In a pair of bypass pruners this piece holds the stem while a blade, its edge an arc of 65 mm radius about (55, 17) when shut, slides across its face. From the pivot axis, y toward the tips, it is centred by a 7.94 mm bolt journal and lies on a flat aluminium hook whose inner edge is an arc of 39 mm radius about (37, 34), with a 4 mm drive pin at (−6, 46.5) and two 3 mm rivets with 5.5 mm countersunk heads at (±6, 6). The hook's flat ends at the rounded foot of a step, which passes 12 mm below the pivot. A lug on the moving half, 7 mm wide and reaching from 10 to 20.5 mm radius, stands at 230 degrees when shut; it must stop against this piece after 32 degrees of opening, clockwise, and run free 3 degrees the other way. The stem presses with up to 1000 N, 30 mm out, among sap and grit; 100,000 a year.

Grit and a hardened blade rub on this face, so it is carbon steel C45, stamped, hardened and ground to 2.6 mm, then phosphated and oiled. The throat is an arc of 38 mm radius, its lip 1 mm proud of the hook behind it, so the steel meets the stem first. Its edge keeps a 0.3 mm upright lip and then leans back at 60 degrees: enough metal not to chip. The lean takes back 1.3 mm by the rear face, so there the hook's edge is level with the steel or up to 0.3 mm proud, and a stem that sinks in bears on the aluminium too. Along the throat, only a 2.5 mm land behind the edge runs on the blade. Beyond it the face is ground away at 4 degrees, up to 1 mm deep, so sap has somewhere to go. Round the pivot a heel of 15 mm radius, cut back to 12 mm where the hook's step passes, keeps the jaws from tilting. The rivet heads sink 0.15 mm below the face. The lug's notch ends exactly at 32 degrees on the opening side and has 9 degrees to spare past shut, so closing is never stopped here. It leaves 4 mm of steel beside the bore.

CAD program (OpenSCAD, mm):

```openscad
// Counter blade.

$fn = 96;
LARGE_FN = 360;  // for the large radii
eps = 0.01;

HOOK_HALF = 9.5;
JAW_T = 2.6;
PLAY = 0.01;
BLADE_SEAT = -2;
BLADE_FACE = BLADE_SEAT + JAW_T;
COUNTER_FACE = BLADE_FACE + PLAY;
HOOK_SEAT = COUNTER_FACE + JAW_T;
OPENING = 32;
SQUEEZE = 3;
HOOK_STEP = [[-40, -30, 6], [8, -16, 16], [40, 15.5, 6], [40, 100, 6], [-40, 100, 6]];  // room for the jaws
HOOK_NECK_R = 5;
DRAFT = 2;
LUG_ANGLE = 230;
LUG_TIP = 10;
LUG_ROOT = 20.5;
LUG_W = 7;
HEEL_R = 15;
CORNER_R = 0.8;
// the counter blade's concave edge
THROAT_R = 38;
THROAT_FROM = 115;
THROAT_TO = 200;
THROAT_BEVEL = 60;
THROAT_LIP = 0.3;
COUNTER_JAW = [[-14, 5, 0], [13.5, 6, 0], [2.5, 17.5, 18], [-8.5, 50.5, THROAT_R], [19.5, 68, 2], [18, 72, 2],
               [-14.5, 63, 44], [-17, 26, 26], [-13, 12, 26]];
// behind a land its face falls away, as room for sap
THROAT_LAND = 2.5;
RELIEF_W = 14;
RELIEF = 4;
SUNK = 0.15;
HOOK_PIN_AT = [-6, 46.5];
HOOK_PIN_D = 4;
RIVETS = [[-6, 6], [6, 6]];
RIVET_HOLE = 3.1;
RIVET_HEAD = 5.5;
PIVOT_D = 8;

// the flat seat lies inside the hook's step by the draft of its walls and the round at their end
SEAT_INSET = (HOOK_SEAT + HOOK_HALF + 1) * tan(DRAFT)
             + HOOK_NECK_R * tan((90 - DRAFT) / 2);

function turned(x, y, angle) =
    [x * cos(angle) - y * sin(angle), x * sin(angle) + y * cos(angle)];

function unit(v) = v / norm(v);
function at(corners, i) =
    let (c = corners[(i + len(corners)) % len(corners)]) [c[0], c[1]];

// Unit vectors from a corner to the one before it and to the one after it.
function to_previous(corners, i) = unit(at(corners, i - 1) - at(corners, i));
function to_next(corners, i) = unit(at(corners, i + 1) - at(corners, i));

// Centre of the arc that rounds a corner.
function arc_centre(corners, i) =
    let (u = to_previous(corners, i), v = to_next(corners, i), half = acos(u * v) / 2)
    at(corners, i) + unit(u + v) * corners[i][2] / sin(half);

// Points of the arc that rounds a corner, or the corner itself if it is sharp.
function arc(corners, i) =
    let (r = corners[i][2])
    r == 0 ? [at(corners, i)] :
    let (
        u = to_previous(corners, i),
        v = to_next(corners, i),
        opening = acos(u * v),
        c = arc_centre(corners, i),
        start = at(corners, i) + u * r / tan(opening / 2) - c,
        from = atan2(start[1], start[0]),
        turn = sign(cross(v, u)) * (180 - opening),
        steps = ceil(abs(turn) * LARGE_FN / 360)
    )
    [for (k = [0 : steps]) c + r * [cos(from + turn * k / steps), sin(from + turn * k / steps)]];

// An outline with its own radius at each corner.
module outline(corners, inset = 0) {
    offset(delta = -inset)
        polygon([for (i = [0 : len(corners) - 1]) each arc(corners, i)]);
}

// Outline of what the lug sweeps between two angles.
function lug_room(first, last) =
    let (
        half = LUG_W / 2,
        corners = [[LUG_TIP, -half, first], [LUG_ROOT, -half, first], [LUG_ROOT, half, last], [LUG_TIP, half, last]]
    )
    [for (c = corners) let (p = turned(c[0], c[1], LUG_ANGLE + c[2])) [p[0], p[1], 1.2]];

// The jaw with its round heel, trimmed to the flat seat in its handle and notched for the lug.
module heeled() {
    // rounded where heel, jaw, seat and lug notch meet at an angle
    linear_extrude(JAW_T)
        offset(r = -CORNER_R) offset(delta = CORNER_R)
        offset(r = CORNER_R) offset(delta = -CORNER_R)
        difference() {
            intersection() {
                union() {
                    outline(COUNTER_JAW);
                    circle(HEEL_R, $fn = LARGE_FN);
                }
                outline(HOOK_STEP, SEAT_INSET);
            }
            outline(lug_room(-OPENING, 3 * SQUEEZE));
        }
}

// What a wheel takes off along an arc between two angles; the section's corners are [radius, height].
module ground_off(centre, first, last, section) {
    translate(centre)
        rotate(first)
        rotate_extrude(angle = last - first, $fn = LARGE_FN)
        polygon(section);
}

function throat_centre(jaw) =
    [for (i = [0 : len(jaw) - 1]) if (jaw[i][2] == THROAT_R) arc_centre(jaw, i)][0];

lean = JAW_T / tan(THROAT_BEVEL);
back = THROAT_R + THROAT_LAND;
bevel = [for (p = [[-lean, -JAW_T], [lean, JAW_T], [-lean, JAW_T]]) [THROAT_R + p[0], THROAT_LIP + p[1]]];
relief_start = back - eps / tan(RELIEF);
relief = [[relief_start, -eps], [relief_start, -JAW_T], [back + RELIEF_W, -JAW_T],
          [back + RELIEF_W, RELIEF_W * tan(RELIEF)]];

centre = throat_centre(COUNTER_JAW);

module through_hole(d) {
    translate([0, 0, -eps])
        cylinder(d = d, h = JAW_T + 2 * eps);
}

// A rivet's hole, countersunk at 90 degrees from the underside.
module rivet_hole() {
    sink = RIVET_HEAD / 2 + SUNK;
    through_hole(RIVET_HOLE);
    translate([0, 0, -eps])
        cylinder(r1 = sink + eps, r2 = 0, h = sink + eps);
}

module counter() {
    difference() {
        heeled();
        for (section = [bevel, relief])
            ground_off(centre, THROAT_FROM, THROAT_TO, section);
        through_hole(PIVOT_D);
        translate(HOOK_PIN_AT)
            through_hole(HOOK_PIN_D);
        for (p = RIVETS)
            translate(p)
                rivet_hole();
    }
}

counter();
```
